A dog toy's food lid slides shut over a flat deck. This part locks it and is pressed down by a finger to free it. Datum: the lock's axis at the deck's top face; z up, y outward toward the finger.

- Lid: a round socket 7 mm across, its rim at z 0.2. It leaves toward +y and comes back toward −y, and must lock by itself.
- Deck: a 6.7 mm guide bore below z 0, ending at z −10.2; that end is the upper stop.
- Finger opening in the skin: 10 mm wide, y 9.05 to 13.15. The skin is a 41.5 mm radius about y −26, z −26.5.
- Return spring: 4 mm outside, on a floor at z −25.4, 1.5 N at 24.2 mm length.
- Lower stops: z −20.5, at x ±3.6 to 5.1, y 8.4 to 12.4.
- Travel 3 mm; a bite presses with 100 N.
- Dusty; 100,000 a year.

Finger and lock are some 11 mm apart, so I join a key and a pin by an arm 2.1 mm thick, in one acetal moulding that slides without grease.

The pin's top slopes at 24°. On the side that holds the lid it stands about 2.2 mm into the socket. On the other side it starts about 0.6 mm below the socket's rim, so the returning lid pushes the pin down and it snaps in.

The spring goes up inside the pin, in a bore 4.2 mm across at its seat. That gives it length without extra height and keeps its push on the pin's axis.

The key runs down to 3 mm above the lower stops. A bite therefore goes straight through it and not through the arm: 100 N over about 8 mm² is 12 MPa. Its top is cut into five small steps that follow the skin, their outer edges 0.3 mm above it along the travel, which on this steep skin is about 0.1 mm proud, for grip.

The part in CadQuery (millimetres):

```python
"""Latch. The origin is the centre of the skin's radius, on the barrel's axis; the brief's datum lies at y 26, z 26.5."""

from math import cos, radians, sin, sqrt, tan
import cadquery as cq

WAIST_R = 41.5
PIN_Y, PIN_D, PIN_TOP, PIN_SLOPE = 26, 6.5, 27.5, 24  # catches 2.2 deep; its ramp starts 0.6 under the lid's socket
KEY_W, KEY_Y, KEY_T, KEY_RIBS, KEY_STEP = 10, 37.1, 4.1, 5, 0.7
LATCH_ARM_TOP = 16.3
LATCH_ARM = 14.2
LATCH_FOOT = 9
LATCH_SPRING = dict(wire=0.45, outer=4, active_coils=17, free_length=27.5)  # 1.5 to 2.9 N
LATCH_SEAT = 25.3


def post(d, start, end, draft):
    """A round post or hole on the z axis, d across at start and widening by the draft toward end."""
    height = abs(end - start)
    far = d / 2 + height * tan(radians(draft))
    return cq.Workplane(obj=cq.Solid.makeCone(d / 2, far, height, cq.Vector(0, 0, start), cq.Vector(0, 0, end - start)))


front, back = KEY_Y - KEY_T / 2 + 0.1, KEY_Y + KEY_T / 2 - 0.1
half, risers = KEY_W / 2 - 0.1, [back - k * KEY_STEP for k in range(KEY_RIBS)]
treads = [sqrt(WAIST_R**2 - y**2) + 0.3 for y in risers]

# key: its ribs are steps that follow the barrel
foot = (
    cq.Workplane("YX", origin=(0, KEY_Y, LATCH_ARM))
    .rect(back - front, 2 * half)
    .extrude(LATCH_ARM - LATCH_FOOT, taper=0.55)
)
latch = (
    cq.Workplane("XY", origin=(0, KEY_Y, LATCH_ARM))
    .rect(2 * half, back - front)
    .extrude(treads[-1] - LATCH_ARM, taper=0.55)
    .union(foot)
)
for y, z in zip(risers[1:], treads):
    step = (
        cq.Workplane("YZ")
        .polyline([(y, z), (45, z), (45, 25), (y - (25 - z) * tan(radians(1)), 25)])
        .close()
        .extrude(KEY_W, both=True)
    )
    latch = latch.cut(step)

arm = cq.Workplane("XY", origin=(0, PIN_Y, LATCH_ARM)).box(
    PIN_D + 1, front + 1 - PIN_Y, LATCH_ARM_TOP - LATCH_ARM, centered=(True, False, False)
)
boss = (
    cq.Workplane("XY", origin=(0, PIN_Y, LATCH_ARM))
    .circle((PIN_D + 1) / 2)
    .extrude(LATCH_ARM_TOP - LATCH_ARM)
)
slope = cq.Plane(
    origin=(0, PIN_Y, PIN_TOP),
    xDir=(1, 0, 0),
    normal=(0, sin(radians(PIN_SLOPE)), cos(radians(PIN_SLOPE))),
)
pin = (
    post(PIN_D + 0.1, LATCH_ARM_TOP, PIN_TOP + 2, -0.55)
    .translate((0, PIN_Y, 0))
    .cut(cq.Workplane(slope).rect(20, 20).extrude(10))
)
spring_hole = post(LATCH_SPRING["outer"] + 0.2, LATCH_SEAT, LATCH_FOOT, 0.55).translate((0, PIN_Y, 0))

result = latch.union(arm).union(boss).union(pin).cut(spring_hole)
```
